This piece carries the servo's motor, sensor, board and lower gear seats. Datum: middle of the base, z up.

- Covers meet it at z = 1.8 and 16.6; outline 36 x 15.8 mm. The upper skirt is 34.1 x 13.9 inside. Four 1.7 mm screws pass at x ±16, y ±5.9.
- Motor, x = -8.7: 12 mm can, 15 mm long, face at z = 17, 4 mm boss, M1.6 threads at y ±4.5. Its 3.2 mm pinion reaches z = 20.2.
- First wheel, x = -2.1: 11.2 mm across, z = 19 to 20, on a 1.48 mm pin from z = 17.5.
- Second gear, x = -8.7: on a 1.18 mm pin from z = 21, resting at z = 22.5. Its 5.7 mm hollow starts at z = 20.35.
- Bearing, x = 6.5: 9 x 3 mm, top at z = 18.8, 60 N radial.
- Potentiometer below it: face at z = 14.8, pilot 6.98 mm, lug's top at z = 11.5, its screw hole at x = -0.2.
- Board: 19 x 13 mm, its two +x corners notched 2.6 mm square to clear the screw posts, centre x = 7, top at z = 5.5.
- Lead opening: 5 x 2.6 mm, +x end, from z = 1.8.

30,000 a year.

All the lower gear seats belong in one moulding, so that their centres depend on one tool. I use injection-moulded PA6-GF30 with walls of about 1 mm and a 1.1 mm deck.

The difficult spot is the second gear's pin, which stands exactly where the motor pinion turns. A hood 5.4 mm across rises round the pinion and seats the pin in its cap. One side is cut away 0.25 mm beyond the first wheel's tips, so the two can mesh. The hood clears the second gear's hollow by 0.17 mm.

The deck rises to a dome over the motor, 1.4 mm thick at the screws. The boss seat centres the motor, and the screws take its torque. The bearing is pressed in from above onto a 1 mm lip, and the potentiometer's pilot enters the same hole from below.

Ledges stop the board at its height, and two ribs keep it off the motor. The long screw bores are formed by core pins that meet half way, each with its own draft.

CAD program (build123d, mm):

```python
"""Middle case."""

from math import radians, tan
from build123d import *

LENGTH, WIDTH, CORNER_R = 36, 15.8, 1  # of the whole servo case at its widest, which is at TAB_Z, on the top cover
DRAFT = 0.6
WALL, FLOOR, RIB = 1.0, 1.1, 0.9
LOW_SEAM_Z = 1.8
HIGH_SEAM_Z = 16.6
LIP_T, LIP_H, LIP_PLAY, LIP_LEAD_IN = 0.8, 1.0, 0.1, 0.25  # stepped joints
TAB_Z = 19.6
SCREW_X, SCREW_Y, POST_R = 16, 5.9, 1.75
SHIFT = 0.4
TOPPING = 0.1  # in modules, off the pinions' diameter: it leaves their tips a land
FINE_M, COARSE_M = 0.3, 0.4
MOTOR_TEETH, FIRST_WHEEL_TEETH = 8, 36
THIRD_PINION_TEETH, OUTPUT_TEETH = 11, 32  # the coarse stage
OUTPUT_X = 6.5
CENTRE_X = OUTPUT_X - COARSE_M * (THIRD_PINION_TEETH + OUTPUT_TEETH) / 2
MOTOR_X = CENTRE_X - FINE_M * (MOTOR_TEETH + FIRST_WHEEL_TEETH) / 2  # three stages share this distance: the end pin stands over the motor
CENTRE_BORE, END_BORE, PIN_PLAY = 1.5, 1.2, 0.02  # the bores of the gears, and their play on the e7 pins
CENTRE_PIN_D, END_PIN_D = CENTRE_BORE - PIN_PLAY, END_BORE - PIN_PLAY  # the pins are pushed into blind holes, and shut in by the cover
CENTRE_LAND_D, END_LAND_D, LAND_H = 2.4, 2.1, 0.2  # thrust lands on the bosses, inside the pinions' root circles
EDGE, LEAD_IN = 0.1, 0.3
DECK_UNDER_Z, DECK_Z, DOME_Z = HIGH_SEAM_Z - FLOOR, 18.8, 18.4
FIRST_Z = DECK_Z + LAND_H
HOOD_ROOM_Z, HOOD_Z, HOOD_D, HOOD_CAP_D, HOOD_ROOM_D = 20.4, 22.5, 5.4, 3.4, 3.6
CENTRE_PIN_Z = 17.5
END_PIN_Z = 21
PIN_BOSS_D = 3.3
GEAR_ROOM = 0.25
BEARING_D = 9
BEARING_W = 3
SEAT_BOSS_D = 11
LOW_LIP_D = 7
SEAT_GRIP = 0.06  # the outer rings are pressed in, and bear all round
LOW_BEARING_Z = DECK_Z - BEARING_W
TAPPER_D = 1.7
SENSOR_SCREW_L = 4
PILOT_D = 1.45
CLEAR_D = 1.9
PILOT_SPARE = 0.8
MOTOR_D = 12
MOTOR_PLAY = 0.1
MOTOR_BOSS_D = 4
MOTOR_BOSS_H = 0.8
MOTOR_SCREW_Y = 4.5
MOTOR_CLEAR_D = 1.8
MOTOR_Z = 17
POT_H = 3.8
POT_LUG_T = 0.5
POT_LUG_R = 6.7
POT_SEAT_Z = LOW_BEARING_Z - WALL
POT_Z = POT_SEAT_Z - POT_H
BOARD_X = 7
BOARD_L = 19
BOARD_T = 0.8
BOARD_Z = 4.7
LEDGE_XS, LEDGE_Y, BOARD_STOP_Y, BOARD_STOP_Z = (1.0, 10.5), 5.6, 4.4, 4.2
GAP_W, GAP_H = 5, 2.6  # notch for the strain relief
BASE = (Align.CENTER, Align.CENTER, Align.MIN)
SLOPE = tan(radians(DRAFT))
CORNERS = [(sx * SCREW_X, sy * SCREW_Y) for sx in (-1, 1) for sy in (-1, 1)]


def up(z):
    return Plane.XY.offset(z)


def down(z):
    return Plane(origin=(0, 0, z), x_dir=(1, 0, 0), z_dir=(0, 0, -1))


def inset_at(z):
    """How far the draft draws the case in at height z."""
    return abs(z - TAB_Z) * SLOPE


def case_outline(inset, radius=CORNER_R):
    with BuildSketch() as outline:
        RectangleRounded(LENGTH - 2 * inset, WIDTH - 2 * inset, radius)
    return outline.sketch


def corner_pads(radius):
    """Four pads that reach from outside the case to a round about each screw."""
    with BuildSketch() as pads:
        with Locations(*[(x + (radius if x > 0 else -radius), y + (radius if y > 0 else -radius)) for x, y in CORNERS]):
            RectangleRounded(4 * radius, 4 * radius, radius)
    return pads.sketch


def lip_outline(inset, draw_in):
    """A locating lip inside a wall, broken at the screw posts."""
    with BuildSketch() as lip:
        add(case_outline(inset))
        add(case_outline(inset + draw_in), mode=Mode.SUBTRACT)
        add(corner_pads(POST_R + 0.15), mode=Mode.SUBTRACT)
    return lip.sketch


def tip_d(module, teeth, shift):
    return module * (teeth + 2 + 2 * shift - (TOPPING if shift > 0 else 0))


def bearing_seat():
    """The room for a bearing, with its mouth at z = 0 and its floor above."""
    seat_r = (BEARING_D - SEAT_GRIP) / 2
    with BuildPart() as seat:
        Cylinder(seat_r, BEARING_W, align=BASE)
        Cone(seat_r + 2 * EDGE, seat_r, LEAD_IN, align=BASE)
    return seat.part


def half_section(*points):
    """A turned section from (radius, height) corners."""
    with BuildSketch(Plane.XZ) as section:
        Polygon(*points, align=None)
    return section.sketch


COVER_INSET = inset_at(HIGH_SEAM_Z) + WALL - 0.08  # inside of the top cover at its rim
CASE_INSET = inset_at(LOW_SEAM_Z) + WALL  # inside of the middle case at its rim
END_WALL_X = LENGTH / 2 - CASE_INSET + WALL / 2
MOTOR_SCREWS = [(MOTOR_X, side * MOTOR_SCREW_Y) for side in (-1, 1)]


def motor_room():
    """Half section of the pocket for the can, the seat for its boss, and the room for the pinion."""
    can_r, boss_r, room_r = (MOTOR_D + MOTOR_PLAY) / 2, MOTOR_BOSS_D / 2, HOOD_ROOM_D / 2
    return half_section((0, DECK_UNDER_Z), (can_r + LEAD_IN, DECK_UNDER_Z), (can_r, DECK_UNDER_Z + LEAD_IN), (can_r, MOTOR_Z), (boss_r + 2 * EDGE, MOTOR_Z),
                        (boss_r, MOTOR_Z + 2 * EDGE), (boss_r, MOTOR_Z + MOTOR_BOSS_H + EDGE), (room_r + 0.05, DOME_Z - EDGE), (room_r, HOOD_ROOM_Z), (0, HOOD_ROOM_Z))


height = HIGH_SEAM_Z - LOW_SEAM_Z
with BuildPart() as room:
    extrude(up(LOW_SEAM_Z) * case_outline(CASE_INSET), DECK_UNDER_Z - LOW_SEAM_Z, taper=DRAFT)
    extrude(up(LOW_SEAM_Z) * corner_pads(POST_R), height, taper=-DRAFT, mode=Mode.SUBTRACT)
    # two ribs that keep the board off the motor
    with BuildPart(mode=Mode.SUBTRACT) as ribs:
        with BuildSketch(down(DECK_UNDER_Z)):
            with Locations(*[(BOARD_X - BOARD_L / 2, side * (BOARD_STOP_Y + WIDTH / 4)) for side in (-1, 1)]):
                Rectangle(FLOOR, WIDTH / 2, align=(Align.MAX, Align.CENTER))
        extrude(amount=DECK_UNDER_Z - BOARD_STOP_Z, taper=DRAFT)
        chamfer(ribs.edges().group_by(Axis.Z)[0].filter_by(Axis.Y), LEAD_IN)
    # ledges for the board
    with BuildSketch(down(DECK_UNDER_Z)):
        with Locations(*[(x, side * (LEDGE_Y + 1)) for x in LEDGE_XS for side in (-1, 1)]):
            Rectangle(FLOOR, 2.2)
    extrude(amount=DECK_UNDER_Z - BOARD_Z - BOARD_T, taper=DRAFT, mode=Mode.SUBTRACT)
    # seat for the potentiometer, and the boss for its lug
    with Locations((OUTPUT_X, 0, POT_SEAT_Z)):
        Cylinder(SEAT_BOSS_D / 2, DECK_UNDER_Z - POT_SEAT_Z, align=BASE, mode=Mode.SUBTRACT)
    with BuildSketch(down(DECK_UNDER_Z)):
        with Locations((OUTPUT_X - POT_LUG_R, 0)):
            Circle(TAPPER_D)
    extrude(amount=DECK_UNDER_Z - POT_Z - POT_LUG_T, taper=DRAFT, mode=Mode.SUBTRACT)
with BuildPart() as case:
    extrude(down(HIGH_SEAM_Z) * case_outline(inset_at(HIGH_SEAM_Z)), height, taper=DRAFT)
    # lip, motor dome, bearing boss and centre pin boss on the deck
    with BuildPart() as lip:
        extrude(up(HIGH_SEAM_Z) * lip_outline(COVER_INSET + LIP_PLAY, LIP_T), LIP_H)
        chamfer(lip.edges().group_by(Axis.Z)[-1].filter_by(lambda e: e.length > 4 * WALL), LIP_LEAD_IN)
    with BuildPart() as dome:
        with BuildSketch(up(HIGH_SEAM_Z)):
            with Locations((MOTOR_X, 0)):
                SlotOverall(MOTOR_D + 2 * FLOOR, WIDTH - 2 * (COVER_INSET + LIP_PLAY))
        extrude(amount=DOME_Z - HIGH_SEAM_Z)
        fillet(dome.edges().group_by(Axis.Z)[-1], 2 * LEAD_IN)
    with BuildSketch(up(HIGH_SEAM_Z)):
        with Locations((OUTPUT_X, 0)):
            Circle(SEAT_BOSS_D / 2)
            Rectangle(OUTPUT_X - CENTRE_X, RIB, align=(Align.MAX, Align.CENTER))
        with Locations((CENTRE_X, 0)):
            Circle(PIN_BOSS_D / 2)
    extrude(amount=DECK_Z - HIGH_SEAM_Z)
    # hood over the motor pinion, open toward the first wheel; it seats the end pin
    with BuildPart():
        hood_h = HOOD_Z - LAND_H - DOME_Z
        with Locations((MOTOR_X, 0, DOME_Z)):
            Cone(HOOD_D / 2, HOOD_D / 2 - 0.05, hood_h, align=BASE)
        sweep_r = tip_d(FINE_M, FIRST_WHEEL_TEETH, -SHIFT) / 2 + GEAR_ROOM
        with Locations((CENTRE_X, 0, DOME_Z)):
            Cone(sweep_r, sweep_r + 0.05, hood_h, align=BASE, mode=Mode.SUBTRACT)
        with Locations((MOTOR_X, 0, HOOD_ROOM_Z)):
            Cylinder(HOOD_CAP_D / 2, HOOD_Z - LAND_H - HOOD_ROOM_Z, align=BASE)
    for x, land_d, top in ((CENTRE_X, CENTRE_LAND_D, FIRST_Z), (MOTOR_X, END_LAND_D, HOOD_Z)):
        with Locations((x, 0, top - LAND_H)):
            Cylinder(land_d / 2, LAND_H, align=BASE)
    add(room, mode=Mode.SUBTRACT)
    revolve(Pos(MOTOR_X, 0) * motor_room(), Axis((MOTOR_X, 0, 0), (0, 0, 1)), mode=Mode.SUBTRACT)
    with Locations(*[(x, y, DOME_Z) for x, y in MOTOR_SCREWS]):
        Hole(MOTOR_CLEAR_D / 2, DOME_Z - MOTOR_Z)
    with Locations((OUTPUT_X, 0, DECK_Z)):
        add(bearing_seat(), rotation=(180, 0, 0), mode=Mode.SUBTRACT)
        Hole(LOW_LIP_D / 2, DECK_Z - POT_SEAT_Z)
    for x, pin_d, top, floor in ((CENTRE_X, CENTRE_PIN_D, FIRST_Z, CENTRE_PIN_Z), (MOTOR_X, END_PIN_D, HOOD_Z, END_PIN_Z)):
        with Locations((x, 0, top)):
            CounterSinkHole(pin_d / 2, pin_d / 2 + EDGE, top - floor, 60)
    with Locations((OUTPUT_X - POT_LUG_R, 0, POT_Z + POT_LUG_T)):
        Cone(PILOT_D / 2 + 0.02, PILOT_D / 2 - 0.02, SENSOR_SCREW_L - POT_LUG_T + PILOT_SPARE, align=BASE, mode=Mode.SUBTRACT)
    # screw bores: two core pins meet half way
    with Locations(*[(x, y, LOW_SEAM_Z + height / 2) for x, y in CORNERS]):
        with Locations(Rot(0, 0, 0), Rot(180, 0, 0)):
            Cone(CLEAR_D / 2 - 0.04, CLEAR_D / 2 + 0.04, height / 2, align=BASE, mode=Mode.SUBTRACT)
    with Locations((END_WALL_X, 0, LOW_SEAM_Z)):
        Box(2 * WALL, GAP_W, GAP_H, align=BASE, mode=Mode.SUBTRACT)

result = case.part
```
